Design the screw that presses a 9.5 mm copper-bonded ground rod onto an earthing wire inside a bronze loop. It runs in a 5/16-18 UNC thread through a boss 6.2 mm deep, whose mouth has a 90° countersink 8.4 mm across. Measured down from the boss's top face, the rod's surface lies between 6.9 and 14.3 mm, and the head must never touch that face; with the tip drawn up level with the boss's underside, nothing may stand more than 16 mm above it. Fitters turn it with a 3/8 inch spanner (9.53 mm opening), dry, to 9 N·m, which gives 6.9 kN, and it must not break at 17 N·m. It stays in damp soil beside copper for 30 years, and 100,000 are needed a year.

A standard 5/16 inch bolt has a 1/2 inch head, too big for this spanner, so the bolt is a special. At 100,000 a year I cold-head it from phosphor bronze wire and roll the thread, leaving it bare. The wire is 6.94 mm, the thread's pitch diameter.

The shank is 15.2 mm long. The thread stops 1.5 mm under the head, and the neck enters the countersink by 0.7 mm, so the tip reaches 14.4 mm down with the head still 0.8 mm clear.

The hexagon is 9.4 mm across flats, with blunt corners as the die leaves them. Its shallow recess is 0.8 mm deep and ends above the 2.0 mm of full corner that the spanner uses.

The tip is a 5.5 mm flat with a chamfer. It meets the round rod on a narrow strip and may flatten there; being narrower than the thread's bore, it can still be backed out.

The part in FreeCAD (millimetres):

```python
"""Bolt."""

import math

import FreeCAD as App
import Part
from FreeCAD import Vector

INCH = 25.4
THREAD_D = 5 / 16 * INCH
HEAD_AF = 9.4  # under 3/8 inch by more than the heading tolerance
HEAD_D = 10.6  # over the blunt corners
HEAD_H = 3.3
HEAD_TOP_R = 1
HEAD_UNDER_R = 0.3
RECESS_D = 8.4
RECESS_DEPTH = 0.8
RECESS_FLOOR_D = 8
DIE_R = 0.4
BOLT_L = 15.2  # reaches an undersize rod on the thinnest wire, crushed
TIP_D = 5.5  # flat, chamfered tip that bears on the rod


def edges_at(shape, z):
    """The edges centred at height z."""
    return [e for e in shape.Edges if abs(e.CenterOfMass.z - z) < 0.01]


def bolt_head():
    """The head, with its underside at height 0: the die's six flats leave the corners blunt and round."""
    floor = HEAD_H - RECESS_DEPTH
    head = Part.makeCylinder(HEAD_D / 2, HEAD_H)
    head = head.makeFillet(HEAD_UNDER_R, edges_at(head, 0))
    head = head.makeFillet(HEAD_TOP_R, edges_at(head, HEAD_H))

    recess = Part.makeCone(RECESS_FLOOR_D / 2, RECESS_D / 2, RECESS_DEPTH, Vector(0, 0, floor))
    recess = recess.makeFillet(DIE_R, edges_at(recess, floor))
    head = head.cut(recess)

    # The seam of the round faces goes to the middle of a flat, clear of the corners
    head.rotate(Vector(0, 0, 0), Vector(0, 0, 1), 30)

    corner_r = HEAD_AF / 2 / math.cos(math.radians(30))
    corners = [Vector(corner_r * math.cos(math.radians(a)), corner_r * math.sin(math.radians(a)), -HEAD_H)
               for a in range(0, 360, 60)]
    hexagon = Part.Face(Part.makePolygon(corners + corners[:1]))
    return head.common(hexagon.extrude(Vector(0, 0, 3 * HEAD_H)))


# Rolled thread with a chamfered start; it is drawn plain and over its run-out
thread = Part.makeCylinder(THREAD_D / 2, BOLT_L, Vector(0, 0, -BOLT_L))
thread = thread.makeChamfer((THREAD_D - TIP_D) / 2, edges_at(thread, -BOLT_L))

result = bolt_head().fuse(thread).removeSplitter()
Part.show(result)
```
